- Upper bearing of a servo's output shaft.
- Datum: its lower face, z 0.
- Shaft: acetal, 5.96 mm ±0.01, swinging to and fro at up to 333°/s. A shoulder on it, 6.8 mm across, lies up to 0.15 mm below z 0 and comes up against it when the shaft is pulled.
- Housing: glass-filled nylon, with a round seat of 8.94 mm ±0.02, entered from below. The seat ends at z 1.7 in a step, where the hole narrows to 7.75 mm. An O-ring lies against the upper side, at z 1.7.
- Side load 57 N at stall, from the steering arm and gear teeth together.
- Damp and dirt, -10 to 50 °C, no relubrication. Its play counts toward the steering's free play, wet or dry.
- 300,000 a year.

The nylon housing takes up water and swells, and its hole grows with it, so it would add to the steering's free play if it were the bearing itself. Oil-filled sintered bronze keeps its bore when wet and brings its own lubricant. Pressing powder suits a plain ring in this number.

The bore is sized to 6.0 mm H7, which gives 0.04 mm of play on the shaft. The length is 1.7 mm, all that the O-ring leaves. The pressure is 57 / (6 × 1.7) = 5.6 MPa, low for bronze.

The outside is 9.0 mm, 0.06 mm over the seat, so it presses in. Soaked nylon can swell by about 0.7%, which opens the seat by 0.06 mm and may use up this grip. The bush then stays in place between the step and the shaft's shoulder, but in a seat at its upper limit it would be about 0.02 mm loose, which adds to the free play. The wall of 1.5 mm gives the shaft's shoulder a flat ring to run against. There is no flange: the shaft's pull drives the bush against the step at the end of its seat.

The model, in FreeCAD:

```python
"""Output bush."""

import FreeCAD as App
import Part
from FreeCAD import Vector

BUSH_BORE = 6.0
BUSH_D = 9.0
BUSH_LENGTH = 1.7

# Oil-filled bronze, which keeps its bore when wet; it is pressed in behind the O-ring, and takes the pull of the gear's shoulder
bush = Part.makeCylinder(BUSH_D / 2, BUSH_LENGTH)
bush = bush.cut(Part.makeCylinder(BUSH_BORE / 2, BUSH_LENGTH))

result = bush
Part.show(result)
```
